For a door-lock gearmotor, design the last wheel together with the shaft that carries the bevel pinion. It turns at 62 rpm and stalls at 0.1 N m on every throw, with about double the tooth load on impact. The datum is the thrust pad under it, z = 0.

Below the pad is a 3 mm bore, 2.5 mm long and open at the bottom. A bush with 4 mm bore guides the shaft from z = 7.05 to 8.9, and its lower face also stops the shaft lifting, after 0.2 mm. An 11-tooth steel pinion, module 0.4, 20 degrees, with a profile shift of +0.15 module and 5.44 mm over the tips, drives it at 8.2 mm centres from z = 3.0 to 5.5, with a 30:11 reduction. Other wheels come within 2.6 mm of the axis below z = 0.8 and within 2.68 mm from z = 5.5 to 6.5. The acetal bevel pinion has a socket with a round mouth, at least 3.9 mm across, from z = 9.2 to 9.6, and six straight splines from there to z = 14.5, which narrow upward from 3.84 to 3.76 mm over the crests and from 1.04 to 0.95 mm in width, then a 3.3 mm hole to z = 15.8, and is held by an M2 x 4 screw. It puts 20.4 N sideways on the shaft at z = 14.15. 200,000 a year.

Wheel, two journals and splines in one casting leave no joint to slip at stall. Zinc casts teeth this fine and yields at 230 MPa; I estimate 91 MPa at the roots, doubled on impact.

- The wheel has 30 teeth, 12.6 mm over the tips and 2 mm wide. Both faces are recessed, which leaves a 1.2 mm web and a 1.1 mm rim under the teeth. The hub stays solid, 5 mm across.
- The stub is 2.9 mm across, and a 3.8 mm hub above it rests on the pad.
- The 4.6 mm shoulder stops 0.2 mm below the bush and passes the upper wheel by about 0.35 mm.
- The journal is 3.94 mm at the shoulder and tapers slightly upward, so it leaves the mould.
- The splines start above the bush and are 0.05 mm tight in the socket, on flanks and crests. Their root is 3.3 mm across at the foot, where 20.4 N x 4.75 mm gives 27 MPa.
- A pilot passes through the pinion's hole and ends 0.1 mm above its top face, at z = 15.9, so the screw's head seats on metal. If both ended level at z = 15.8, the head would squeeze a pinion moulded slightly thick. The tight splines hold the pinion down; should they slacken, the head lets it rise by about 0.1 mm. The M2 thread is drilled and tapped 4.8 mm deep.

The model, in CadQuery:

```python
"""Output gear. The casting, drilled and tapped for the pinion's screw.

Origin on the wheel's lower face, 3 mm above the thrust pad. Heights named ..._Z are measured from the case's underside, 15.1 mm below the pad.
"""

from math import acos, atan2, cos, pi, radians, sin, sqrt, tan
import cadquery as cq

CASE_H = 23.5
EDGE_R = 0.2
SEAM_Z = 14
SEAM_GAP = 0.1  # between the two halves of the case
REBATE = 1.3
WALL = 1.2
DRAFT = 0.5  # degrees
LEAD_IN = 0.3
MOAT_PAD = 0.15  # thickens the case's top around the bush
CEILING_Z, LOWER_TOP_Z = CASE_H - WALL, SEAM_Z - SEAM_GAP
PINION_SCREW_D = 2
TAP_DRILL_D, TAP_DRILL_DEPTH, DRILL_POINT, TAP_DEPTH = 1.6, 6, 118, 4.8
STAGE_4 = 0.4, 11, 30
FORM_4 = 0.15, 1.3, 0.75
PRESSURE_ANGLE = 20
TIP_CLEARANCE, ROOT_ROUND = 0.3, 0.45  # in modules
BACKLASH = 0.07  # comes off the wheels
FACE_1 = 0.8
FACE_2 = 1.1
FACE_4 = 2
END_FLOAT = 0.2
FIRST_GAP, GEAR_GAP = 0.6, 0.5  # between wheels that overlap: end float, tilt and the heights' tolerances
DECK_Z, DECK_T = SEAM_Z, 0.8  # underside and thickness of the plate that carries the thrust pad
THRUST_PAD = 0.3
SKIRT_Z = LOWER_TOP_Z - REBATE
DECK_TOP_Z = DECK_Z + DECK_T
FIRST_Z = DECK_TOP_Z + THRUST_PAD
SECOND_Z = FIRST_Z + FACE_1 + FIRST_GAP
THIRD_Z = SECOND_Z + FACE_2 + GEAR_GAP
SHAFT_D, SHAFT_PLAY = 4, 0.06  # in the reamed bush
SHOULDER_D, LOWER_HUB_D, STUB_D, STUB_PLAY = 4.6, 3.8, 3, 0.1
OUTPUT_WEB, OUTPUT_RIM_R = 1.2, 4.3
SPLINES, SPLINE_W, SPLINE_Z, SPLINE_TOP_Z = 6, 1, 24.5, 29.6
PILOT_BORE = 3.3
BUSH_Z = CEILING_Z - MOAT_PAD
SHOULDER_Z = BUSH_Z - END_FLOAT
BEVEL_TOP_Z = 30.9
PILOT_PROUD = 0.1  # keeps the screw's head off a bevel pinion that is moulded slightly thick
PILOT_TOP_Z = BEVEL_TOP_Z + PILOT_PROUD


def polar(radius, angle):
    return radius * cos(angle), radius * sin(angle)


def lean(height, angle=DRAFT):
    """How far a drafted wall moves over its height."""
    return height * tan(radians(angle))


def turned(*corners):
    """The solid of revolution about z of an outline of (radius, z) corners."""
    return cq.Workplane("XZ").polyline(corners).close().revolve(360, (0, 0, 0), (0, 1, 0))


def core_pin(diameter, mouth, end):
    """A round solid along z that narrows with draft from its mouth to its end."""
    radius = diameter / 2
    return turned((0, mouth), (radius, mouth), (radius - lean(abs(end - mouth)), end), (0, end))


def involute(angle):
    return tan(angle) - angle


def half_tooth(radius, module, teeth, shift, backlash):
    """Half the angle that an involute tooth takes up at this radius."""
    pressure = radians(PRESSURE_ANGLE)
    base = module * teeth / 2 * cos(pressure)
    return (pi / 2 + 2 * shift * tan(pressure) - backlash) / teeth + involute(pressure) - involute(acos(min(base / radius, 1)))


def toothed(flank, root, teeth):
    """A gear's outline with a tooth on +x, from one flank's (radius, half angle) points and the root radius."""
    pitch = 2 * pi / teeth
    (foot, foot_angle), (tip, tip_angle) = flank[0], flank[-1]
    outline = cq.Workplane("XY")
    for at in (k * pitch for k in range(teeth)):
        outline = (
            outline.spline([polar(r, at - a) for r, a in flank])
            .threePointArc(polar(tip, at), polar(tip, at + tip_angle))
            .spline([polar(r, at + a) for r, a in reversed(flank)])
            .threePointArc(polar(root, at + pitch / 2), polar(foot, at + pitch - foot_angle))
        )
    return outline.close()


def undercut(radius, module, teeth, shift, depth):
    """Half the angle that a tooth keeps at this radius when a rack's corner, depth below the pitch circle, has rolled past it."""
    pitch_r = module * teeth / 2
    along = sqrt(radius ** 2 - (pitch_r - depth) ** 2)
    corner = module * pi / 4 + (module * shift + depth) * tan(radians(PRESSURE_ANGLE))
    return (corner + along) / pitch_r - atan2(along, pitch_r - depth)


def tip_radius(module, teeth, addendum):
    return module * (teeth / 2 + addendum)


def spur(module, teeth, shift, addendum, mate_addendum, backlash):
    """Involute teeth with round roots, relieved below the base circle for the mate's tips."""
    base = module * teeth / 2 * cos(radians(PRESSURE_ANGLE))
    tip, root = tip_radius(module, teeth, addendum), module * (teeth / 2 - mate_addendum - TIP_CLEARANCE)
    foot = root + ROOT_ROUND * module
    flank = [(r, half_tooth(r, module, teeth, shift, backlash / module)) for r in (foot + (tip - foot) * k / 7 for k in range(8))]
    relieved = [(r, min(a, undercut(r, module, teeth, shift, module * mate_addendum)) if r < base else a) for r, a in flank]
    return toothed(relieved, root, teeth)


def wheel_outline(stage, form):
    return spur(stage[0], stage[2], -form[0], form[2], form[1], BACKLASH)


def web_recess(face, way):
    """The ring that is cored out of one face of the output wheel; way points into the wheel."""
    floor, hub_r = face + way * (FACE_4 - OUTPUT_WEB) / 2, SHOULDER_D / 2 + EDGE_R
    return turned((hub_r, face), (OUTPUT_RIM_R, face), (OUTPUT_RIM_R - EDGE_R, floor), (hub_r + EDGE_R, floor))


def shaft_radius(z):
    """The output shaft's radius at a height above the case's underside; it has draft from its shoulder up."""
    return (SHAFT_D - SHAFT_PLAY) / 2 - lean(z - SHOULDER_Z)


def spline(bottom):
    """The shaft's straight-sided spline from a height up to its end, drafted all over. Origin on the level of the case's underside."""
    length = SPLINE_TOP_Z - bottom
    rib = (
        cq.Workplane("XY")
        .workplane(offset=bottom)
        .rect(2 * SHAFT_D, SPLINE_W + 2 * lean(length))
        .extrude(length, taper=DRAFT)
    )
    form = rib
    for k in range(1, SPLINES // 2):
        form = form.union(rib.rotate((0, 0, 0), (0, 0, 1), k * 360 / SPLINES))
    return (
        form.intersect(core_pin(2 * shaft_radius(bottom), bottom, SPLINE_TOP_Z))
        .union(core_pin(PILOT_BORE - SHAFT_PLAY + 2 * lean(length), bottom, SPLINE_TOP_Z))
    )


def output_casting():
    """Wheel of stage 4 in one piece with the output shaft; origin on the wheel's lower face."""
    thrust, foot, shoulder, run_out, step, top = (z - THIRD_Z for z in (FIRST_Z, SKIRT_Z, SHOULDER_Z, SPLINE_Z, SPLINE_TOP_Z, PILOT_TOP_Z))
    stub_r, pilot_r, end_r = (STUB_D - STUB_PLAY) / 2, (PILOT_BORE - SHAFT_PLAY) / 2, shaft_radius(SPLINE_TOP_Z)
    foot_r = stub_r - lean(thrust - foot)
    gear = spline(SPLINE_Z).translate((0, 0, -THIRD_Z))
    gear = gear.cut(turned((end_r - EDGE_R / 2, step), (end_r + EDGE_R / 2, step - 2 * LEAD_IN), (SHAFT_D, step)))  # lead-in of the splines
    gear = gear.union(turned(
        (0, foot), (foot_r - LEAD_IN, foot), (foot_r, foot + LEAD_IN), (stub_r, thrust), (LOWER_HUB_D / 2, thrust), (LOWER_HUB_D / 2 + lean(-thrust, 1), 0),
        (SHOULDER_D / 2 + lean(shoulder, 1), 0), (SHOULDER_D / 2, shoulder), (shaft_radius(SHOULDER_Z), shoulder), (shaft_radius(SPLINE_Z), run_out), (0, run_out),
    ))
    gear = gear.union(wheel_outline(STAGE_4, FORM_4).extrude(FACE_4))
    gear = gear.cut(web_recess(0, 1)).cut(web_recess(FACE_4, -1))
    # A pilot passes through the bevel pinion's web and stands proud of it, so that the screw's head seats on metal
    return gear.union(turned((0, step), (pilot_r, step), (pilot_r - lean(top - step), top - LEAD_IN), (pilot_r - EDGE_R / 2, top), (0, top)))


top, thread_r, drill_r = PILOT_TOP_Z - THIRD_Z, PINION_SCREW_D / 2, TAP_DRILL_D / 2
thread_end, tip = top - TAP_DEPTH, top - TAP_DRILL_DEPTH

result = output_casting().cut(
    turned((0, top), (thread_r, top), (thread_r, thread_end), (drill_r, thread_end), (drill_r, tip + lean(drill_r, 90 - DRILL_POINT / 2)), (0, tip))
)
```
